- This plate closes the front of a solenoid's U-shaped steel frame and passes flux into a sliding plunger 6 mm in diameter.
- Frame: legs 17 apart inside, 20 outside, 15.9 high. Each leg has a central notch 5.7 wide and 2.5 deep from its front end. The front 1 mm of that depth is needed to stake the legs over the plate.
- Coil bobbin: a plastic sleeve, 7.8 in diameter and 1.4 long, enters from the rear on the centre line. The plate centres it.
- Return spring: stands on the front face, 13.6 across outside; its innermost flat turn is 9.2 inside.
- The plate is pushed in from the front, over the sleeve and between the legs at once.
- Dry indoor use, near 100 °C at the coil. 100,000 a year.

Flux must cross from both legs to the plunger, so this is a flat piece of soft steel: DC01, stamped. The notch depth less the staking length leaves 1.5 mm for its thickness.

The body is 16.8 x 15.9, which gives 0.1 mm a side between the legs. Two tongues 5.5 wide reach out to 20, flush with the frame, and carry the plate in the notches.

The hole is 8 mm, 0.1 a side over the sleeve. Steel and plunger are then 1 mm apart all round, a gap filled mostly by the sleeve. A hole below 7.8 would help the magnet but would not admit the sleeve. The spring's flat turns still lie wholly on steel.

All edges of the rear face are rounded by 0.4, the die roll of the stamping. That face enters first, so the rounding leads the plate over the sleeve and between the legs. Hole and outline must therefore be cut in one stroke of a compound die, which rolls both on the same face. If the hole were pierced first and the outline then blanked from the same side, the hole would have its burr on the rear face, against the sleeve.

CAD program (build123d, mm):

```python
"""End plate. Closes the magnetic circuit round the plunger; a tongue at each side sits in the frame."""

from build123d import *

SHEET = 1.5
FRAME_WIDTH = 20
FRAME_HEIGHT = 15.9
INSIDE_WIDTH = FRAME_WIDTH - 2 * SHEET
PLATE_WIDTH = INSIDE_WIDTH - 0.2        # between the legs; the staking jig presses them home
PLATE_ROLL = 0.4                # die roll on the rear face: leads it between the legs and over the sleeve
CORNER_RADIUS = 0.5
TONGUE_WIDTH = 5.5
TONGUE_RADIUS = 0.5
PLATE_HOLE = 8

with BuildPart() as plate:
    with BuildSketch(Plane.YZ):
        RectangleRounded(PLATE_WIDTH, FRAME_HEIGHT, CORNER_RADIUS)
        RectangleRounded(FRAME_WIDTH, TONGUE_WIDTH, TONGUE_RADIUS)
        Circle(PLATE_HOLE / 2, mode=Mode.SUBTRACT)
    extrude(amount=SHEET)
    fillet(plate.faces().sort_by(Axis.X)[0].edges(), PLATE_ROLL)

result = plate.part
```
